Datum: middle of the piston bore; x along it, y back, z up. 3,000 a year, outdoors.
- Two opposed pistons with seals for a 60 mm bore work between x = 23 and 59.5 mm each side. Air at 8 bar enters between them; the spring rooms behind them must breathe.
- End caps at x = ±61: four M5 at 52 (y) x 64 (z). Each has a vent pocket, 10 mm wide, whose round end is centred at y = 32.5.
- Upright pinion: journals 25.84 mm below and 15.84 mm above, both with O-rings. Bushes: 29 mm outside, 4 long, flush below; 18 mm outside, from z = 30.5 to 35. The upper one has a flange below, 24 mm across and 1 mm thick; under it a stop cam turns with the pinion, and its 25 mm hub reaches up to z = 29.4.
- Valve at z = -39.5: four M5 on a 42 mm circle, at 45°.
- Switch bracket at z = 39.5: four M5 at 80 x 30.
- Pilot valve at y = 48, centred at z = -8: two G1/4 ports 24 apart, four M5 at 24 x 32.
- Two M6 stop screws from behind at x = ±13, z = 20.

Everything but the cross holes runs the same along x, so the body is a 6063-T6 extrusion, sawn to 122 mm and bored. Hard anodising gives the pistons a wearing surface.

The section has a rail at the back for the pilot valve and a shallower one above it for the stop screws. A 4 mm gallery runs through it at y = 34.5 and meets both caps' pockets. One port feeds the bore through a 3 mm duct; the other reaches the gallery, so the spring rooms breathe there.

The round side is 6.5 mm thick: 0.8 MPa x 30 / 6.5 = 3.7 MPa. Top and bottom are 9.5 mm at the middle, but about 13.5 mm where the M5 holes stand, 15 mm aside. Their drillings, 10.4 mm deep, leave 1.8 mm to the bore at the nearest point.

The bore's ends have 0.8 mm chamfers, and the upper journal's seal enters by a 20° cone.

CAD program (CadQuery, mm):

```python
"""Actuator body."""

import math
import cadquery as cq

PITCH = {2.5: 0.45, 3: 0.5, 4: 0.7, 5: 0.8, 6: 1, 8: 1.25}  # metric coarse


def corners(x, y):
    return [(x, y), (-x, y), (-x, -y), (x, -y)]


def polar(radius, angle):
    return radius * math.cos(math.radians(angle)), radius * math.sin(math.radians(angle))


STUDS = [polar(21, 45 + 90 * k) for k in range(4)]  # ISO 5211 F04
BORE, BORE_LEAD, HALF_L, HALF_H, FRONT, BULGE_R = 60, 0.8, 61, 39.5, 31, 36.5
AIR_FACE, AIR_TOP, AIR_Z, BACK, BACK_TOP = 48, 12.5, -8, 37, 26.5  # rails for the air ports and the stop screws
AIR_PORTS, AIR_SCREWS = [(-12, 0), (12, 0)], corners(12, 16)  # NAMUR face
AIR_D = 13.16
AIR_DRILL = 11.8
AIR_DEEP = 9
AIR_THREAD = 6.8
DUCT_D, SUPPLY_DUCT, VENT_DUCT = 3, (-12, -3.5), (12, 4)  # on the air face
GALLERY, GALLERY_D = (34.5, -3), 4  # lets the spring rooms breathe
FOOT_SCREWS = corners(40, 15)
FACE_THREAD, CAP_THREAD = 9, 10.5
CAP_SCREW = (26, 32)
CAP_SCREWS = corners(*CAP_SCREW)
LOW_D = 26
LOW_BUSH = 29
LOW_BUSH_L = 4
TOP_D = 16
TOP_BUSH = 18
TOP_BUSH_L = 4.5
CEILING = 30.5
SEAL_GAP, SEAL_LEAD = 0.2, 0.6  # between a journal's size and the bore that its O-ring runs in, and that bore's lead-in
RING_LEAD = dict(length=1.2, angle=20, blend=1)  # ISO 3601-2 lead-in at the floor of a bush's seat; the O-rings go in greased
STOP_X = 13
STOP_Z = 20
STOP_HUB = 25

TOP = cq.Workplane("XY", origin=(0, 0, HALF_H))
MIDDLE = cq.Workplane(cq.Plane((0, 0, 0), (1, 0, 0), (0, 0, -1)))  # drills upwards from the axis of the bore
UNDER = cq.Workplane(cq.Plane((0, 0, -HALF_H), (1, 0, 0), (0, 0, -1)))
BEHIND = cq.Workplane(cq.Plane((0, BACK, 0), (-1, 0, 0), (0, 1, 0)))
AIR_PLANE = cq.Workplane(cq.Plane((0, AIR_FACE, AIR_Z), (-1, 0, 0), (0, 1, 0)))
ENDS = [
    cq.Workplane(cq.Plane((HALF_L, 0, 0), (0, 1, 0), (1, 0, 0))),
    cq.Workplane(cq.Plane((-HALF_L, 0, 0), (0, -1, 0), (-1, 0, 0))),
]


def tapped(part, d, deep, at, on):
    """Blind metric threads in the face on, drilled a little over 1.5 pitches deeper."""
    return (
        part.copyWorkplane(on)
        .pushPoints(at)
        .cboreHole(d - PITCH[d], d, deep, deep + 1.7 * PITCH[d])
    )


def lean(height, angle):
    return abs(height) * math.tan(math.radians(angle))


def seal_bore(journal, deep, length, angle, blend):
    """The bore that a journal's O-ring runs in, up from its lead-in at z = 0."""
    r = (journal + SEAL_GAP) / 2
    return (
        cq.Workplane("XZ")
        .polyline([(0, 0), (r + lean(length, angle), 0), (r, length), (r, deep), (0, deep)])
        .close()
        .revolve(360, (0, 0, 0), (0, 1, 0))
        .edges("%CIRCLE")
        .edges(">>Z[1]")
        .fillet(blend)
    )


# outer shape
body = (
    cq.Workplane("YZ")
    .polyline([
        (-FRONT, -HALF_H), (FRONT, -HALF_H), (FRONT, 2 * AIR_Z - AIR_TOP), (AIR_FACE, 2 * AIR_Z - AIR_TOP), (AIR_FACE, AIR_TOP),
        (BACK, AIR_TOP), (BACK, BACK_TOP), (FRONT, BACK_TOP), (FRONT, HALF_H), (-FRONT, HALF_H),
    ])
    .close()
    .extrude(HALF_L, both=True)
    .edges("|X")
    .fillet(1)
    .union(cq.Workplane("YZ").circle(BULGE_R).extrude(HALF_L, both=True))
)
body = (
    body.edges("|X")
    .filter(lambda e: e.Center().y < 0 and abs(math.hypot(e.Center().y, e.Center().z) - BULGE_R) < 0.1)
    .fillet(20)
)

# piston bore, gallery and end caps
body = body.cut(cq.Workplane("YZ").circle(BORE / 2).extrude(HALF_L, both=True))
body = body.cut(cq.Workplane("YZ").center(*GALLERY).circle(GALLERY_D / 2).extrude(HALF_L, both=True))
body = body.edges("%CIRCLE").filter(lambda e: abs(e.radius() - BORE / 2) < 0.01).chamfer(BORE_LEAD)
for end in ENDS:
    body = tapped(body, 5, CAP_THREAD, CAP_SCREWS, end)

# shaft bores
body = body.copyWorkplane(UNDER).cboreHole(LOW_D + SEAL_GAP, LOW_BUSH, LOW_BUSH_L, HALF_H)
body = (
    body.edges("%CIRCLE")
    .filter(lambda e: abs(e.radius() - (LOW_D + SEAL_GAP) / 2) < 0.01)
    .chamfer(SEAL_LEAD)
)
body = body.copyWorkplane(MIDDLE).cboreHole(TOP_BUSH, STOP_HUB + 1, CEILING, CEILING + TOP_BUSH_L)
body = body.cut(seal_bore(TOP_D, HALF_H - CEILING, **RING_LEAD).translate((0, 0, CEILING + TOP_BUSH_L)))

# threads in the faces
body = tapped(body, 5, FACE_THREAD, FOOT_SCREWS, TOP)
body = tapped(body, 5, FACE_THREAD, STUDS, UNDER)
body = tapped(body, 5, FACE_THREAD, AIR_SCREWS, AIR_PLANE)

# air ports, ducts and stop screws
body = body.copyWorkplane(AIR_PLANE).pushPoints(AIR_PORTS).cboreHole(AIR_DRILL, AIR_D, AIR_THREAD, AIR_DEEP)
body = body.copyWorkplane(AIR_PLANE).pushPoints([SUPPLY_DUCT]).hole(DUCT_D, AIR_FACE)
body = body.copyWorkplane(AIR_PLANE).pushPoints([VENT_DUCT]).hole(DUCT_D, AIR_FACE - GALLERY[0])
body = body.copyWorkplane(BEHIND).pushPoints([(-STOP_X, STOP_Z), (STOP_X, STOP_Z)]).hole(6, BACK)

result = body
```
